- Carries one side of a vehicle's driven rear axle under the frame.
- Heights are from the ground; the post stands centred over the axle.
- Above: main rail, 40 mm wide, underside at 615 mm.
- Below: the axle's bolting pad, 170 mm long and 72 mm wide, top face at 345 mm.
- In front: a horizontal brace, 40 mm wide, from 465 to 525 mm high, which is cut to meet the post.
- Vertical load 6.5 kN, shocks included.
- Fore-and-aft push of 3.5 kN at the ground, when one wheel does all the driving.
- Mud, water and spray; coated with the frame.
- 400 pieces a year.

The wheel's push governs, not the weight. The brace holds the post from 465 mm upward, so the free lower end sees at most 3.5 kN × 465 mm = 1.63 kN·m.

I use S235 hollow section, 80 × 40 × 4 mm, with the 80 mm side along the direction of travel. Its section modulus of 16,200 mm³ gives 100 MPa, and the vertical load adds 8 MPa. A 40 mm square tube of the same wall would reach about 294 MPa, above the steel's 235 MPa yield.

Across the vehicle the post stays 40 mm wide, flush with rail and brace. The welds along the flush sides therefore run in rounded corners, 5 mm in radius on the rail and 8 mm on the post, and must fill them. On the 170 mm pad it leaves 45 mm free at each end for the axle's bolts. The piece is a plain 270 mm length with two square saw cuts.

The model, in FreeCAD:

```python
"""Axle post. z = 0 is its lower end, on the pad 345 mm above the ground; x lies along the direction of travel."""

import FreeCAD as App
import Part
from FreeCAD import Vector

TUBE = 40
DEEP = 60
UNDER_Z = 555  # a level above the ground, DEEP below the main rail's underside
MAIN_RAIL_Z = UNDER_Z + DEEP
PAD_Z = 335
PAD_T = 10


def rounded_box(wide, high, length, radius):
    box = Part.makeBox(wide, high, length, Vector(-wide / 2, -high / 2, 0))
    upright = [e for e in box.Edges if abs(e.Vertexes[0].Z - e.Vertexes[1].Z) > length / 2]
    return box.makeFillet(radius, upright)


def box_section(wide, high, wall, length):
    outer = rounded_box(wide, high, length, 2 * wall)
    inner = rounded_box(wide - 2 * wall, high - 2 * wall, length, wall)
    return outer.cut(inner)


wide = 2 * TUBE
high = MAIN_RAIL_Z - PAD_Z - PAD_T
wall = 4

result = box_section(wide, TUBE, wall, high)
Part.show(result)
```
